On the left of a microscope's focus shaft, three balls between two fixed races reduce the fine motion. Pins between the balls drive the hollow worm shaft. This part ties the pins' outer ends together and carries the coarse knob. Distances run outward from the outer race's outer face.

- Pins: three, hardened, 2.5 mm, at 120° on a 6.98 mm radius, ending at 3.7 mm; they may not shift, since play here is lost motion in focus
- Preload nut: 20 mm bore, from 0.6 to 3.6 mm, fixed; it must go on and off with this part in place
- Fine shaft: 3 mm, turns freely through the centre
- Coarse knob: seat at 4.2 mm, 3 mm thick, 8.1 mm centre hole; three M2.5 screws on a 7 mm radius, midway between the pins
- Nylon washer of the fine knob: 7 mm, runs at 7.2 mm
- Torque from a forced knob: about 0.2 N m
- 2,000 a year

The ring has to hold three pins exactly and still pass through the preload nut. Its 19 mm outside leaves 0.5 mm all round in the nut's 20 mm bore, so the preload can be set with the ring in place.

The flange starts 0.5 mm from the fixed race, so that it never rubs, and is 3.7 mm thick up to the knob's seat. The pins press into 2.48 mm reamed holes over 3.2 mm and end 0.5 mm below that seat, clear of the knob. A forced knob loads each pin with only 200 / (3 x 6.98) = 9.6 N; position matters here, not strength.

The three M2.5 threads go right through the flange, about eight turns each. Midway between the pins they leave 4.5 mm of metal from hole to hole.

An 8 mm spigot, 3 mm long, centres the knob and gives the nylon washer its face. The 3.4 mm bore clears the fine shaft.

I turn it from brass C360, which reams and taps cleanly in such small holes.

The part in FreeCAD (millimetres):

```python
"""Carrier ring. z runs outward; the outer race's outer face, from which the brief measures, lies at z = 45.8."""

import math

import FreeCAD as App
import Part
from FreeCAD import Vector

UP = Vector(0, 0, 1)
FILM = 0.005
KNOB_X = 30
COARSE_H = 23
FINE_D = 3
BALL_D = 12
PIN_D = 2.5
PIN_HOLE = 2.48
ORBIT = (FINE_D + BALL_D) / 2
PIN_R = ORBIT / 2 + math.sqrt(((BALL_D + PIN_D) / 2 + FILM) ** 2 - 0.75 * ORBIT ** 2)
KNOB_PILOT, KNOB_SCREWS = 8, [(7 * math.cos(math.radians(a)), 7 * math.sin(math.radians(a))) for a in (60, 180, 300)]
BALL_X = -38.4
RACE_HALF = 7.4


def polar(r, angle, z=0):
    return Vector(r * math.cos(math.radians(angle)), r * math.sin(math.radians(angle)), z)


def rod(d, length, start=Vector(0, 0, 0), way=UP):
    """A round bar or hole from start along way."""
    return Part.makeCylinder(d / 2, length, start, way)


def turned(*outline, edge=0.25):
    """Revolves an outline of (diameter, z) about z, and breaks its square outside edges."""
    p = [Vector(d / 2, 0, z) for d, z in outline]
    sense, points = sum(a.cross(b).y for a, b in zip(p, p[1:] + p[:1])), []
    for a, b, c in zip(p[-1:] + p[:-1], p, p[1:] + p[:1]):
        u, v = (b - a).normalize(), (c - b).normalize()
        square = edge and b.x and u.cross(v).y * sense > 0 and abs(u.dot(v)) < 0.1 and min((b - a).Length, (c - b).Length) > 2.2 * edge
        points += [b - u * edge, b + v * edge] if square else [b]
    profile = Part.Face(Part.makePolygon(points + points[:1]))
    return profile.revolve(Vector(0, 0, 0), UP, 360)


RACE_X = (BALL_X + RACE_HALF, BALL_X - RACE_HALF)
PLATE_X, KNOB_END = KNOB_X + COARSE_H - 3, KNOB_X + COARSE_H
drilled = True

z = 0.5 - RACE_X[1]
part = turned((3.4, z), (19, z), (19, PLATE_X), (KNOB_PILOT, PLATE_X), (KNOB_PILOT, KNOB_END), (3.4, KNOB_END))
if drilled:
    holes = [rod(2.5, PLATE_X - z, Vector(x, y, z)) for x, y in KNOB_SCREWS]
    holes += [rod(PIN_HOLE, PLATE_X - z, polar(PIN_R, 120 * k, z)) for k in range(3)]
    part = part.cut(holes)

result = part
Part.show(result)
```
